Design the sliding catch that holds a prosthesis on its liner pin against a 220 N pull, and lets go when a button is pressed. From the pin's axis, the catch runs in a channel 18.4 mm wide and 6.4 mm high, from 13 mm behind to 16.1 mm in front, with a 10.6 mm gate beyond; a 4 mm coil spring, which stands on a seat 18.9 mm behind and is 12 mm long at rest, pushes it forward with 10 to 22 N, and the button butts on it 22.1 mm in front, held by an M3 screw that enters 6 mm. The pin is 7.8 mm over its teeth and 5.6 mm at the roots, which are flat for 1.2 mm below each square flank; the button's travel is 2.1 mm, sweat gets in, and we need 40 a year.

The catch has to surround the pin, so it is a 6 mm plate with a 10 mm hole. At rest the hole stands 2.1 mm forward and its rear edge lies 2.9 mm from the pin's axis, 1 mm inside the teeth. Pressing the button centres it, with 1.1 mm clear all round.

A 13 mm drill from the liner's side thins that edge to a 0.7 mm lip, which drops into the 1.2 mm root; the drill's point leaves it thicker behind. At 220 N the lip shears over about 8.3 × 0.7 mm, or 38 MPa. It also rubs on every tooth, and 420 stainless left soft rusts in sweat, so the part is milled from 420, hardened right through, tempered at about 200 °C and passivated.

The body is 18 mm wide, for 0.2 mm a side. A 4.2 mm pocket seats the spring, and a 7 mm neck through the gate is tapped M3, 8 mm deep.

The part in CadQuery (millimetres):

```python
"""Pawl. The origin is the hole's centre on the liner's side, at rest 2.1 mm in front of the pin's axis; X points to the button."""

import math
import cadquery as cq

INSIDE_R = 1.6
PAWL_W, PAWL_T, PAWL_CORNER = 18, 6, 2.5
PAWL_TAIL, PAWL_NOSE, PAWL_NECK_W, PAWL_NECK_L = 13, 14, 7, 6
PAWL_HOLE, PAWL_RELIEF, PAWL_LIP = 10, 13, 0.7
PAWL_THREAD, PAWL_TAP_DRILL, PAWL_TAP_DEPTH, PAWL_DRILL_DEPTH = 3, 2.5, 8, 10
SPRING_SEAT_D = 4.2
SPRING_SEAT_L = 4


def mirrored(half):
    """A closed outline from its upper half."""
    return [*half, *((x, -y) for x, y in reversed(half))]


def drill_point(d):
    """Height of a 118 degree drill's point."""
    return d / 2 / math.tan(math.radians(59))


def drilled(d, depth):
    """A blind hole below z = 0, with the drill's point."""
    return (
        cq.Workplane("XZ")
        .polyline([(0, 0), (d / 2, 0), (d / 2, -depth), (0, -depth - drill_point(d))])
        .close()
        .revolve(360, (0, 0, 0), (0, 1, 0))
    )


PAWL_RELIEF_L = PAWL_T - PAWL_LIP - drill_point(PAWL_RELIEF - PAWL_HOLE)


def pawl_blank():
    half = [(-PAWL_TAIL, PAWL_W / 2), (PAWL_NOSE, PAWL_W / 2), (PAWL_NOSE, PAWL_NECK_W / 2), (PAWL_NOSE + PAWL_NECK_L, PAWL_NECK_W / 2)]
    return (
        cq.Workplane("XY")
        .polyline(mirrored(half))
        .close()
        .extrude(PAWL_T)
        .edges("|Z")
        .filter(lambda e: abs(abs(e.Center().y) - PAWL_W / 2) < 0.01)
        .fillet(PAWL_CORNER)
        .edges("|Z")
        .filter(lambda e: abs(e.Center().x - PAWL_NOSE) < 0.01 and abs(abs(e.Center().y) - PAWL_NECK_W / 2) < 0.01)
        .fillet(INSIDE_R)
    )


pawl = pawl_blank().faces(">Z").workplane(origin=(0, 0, 0)).hole(PAWL_HOLE)

# leaves a lip that drops between the teeth
pawl = pawl.cut(drilled(PAWL_RELIEF, PAWL_RELIEF_L).rotate((0, 0, 0), (1, 0, 0), 180))

spring_seat = drilled(SPRING_SEAT_D, SPRING_SEAT_L).rotate((0, 0, 0), (0, 1, 0), -90)
pawl = pawl.cut(spring_seat.translate((-PAWL_TAIL, 0, PAWL_T / 2)))

# M3 for the button
button_end = (PAWL_NOSE + PAWL_NECK_L, 0, PAWL_T / 2)
tap_drill = drilled(PAWL_TAP_DRILL, PAWL_DRILL_DEPTH).rotate((0, 0, 0), (0, 1, 0), 90)
thread = cq.Workplane("YZ", origin=button_end).circle(PAWL_THREAD / 2).extrude(-PAWL_TAP_DEPTH)
pawl = pawl.cut(tap_drill.translate(button_end)).cut(thread)

result = pawl
```
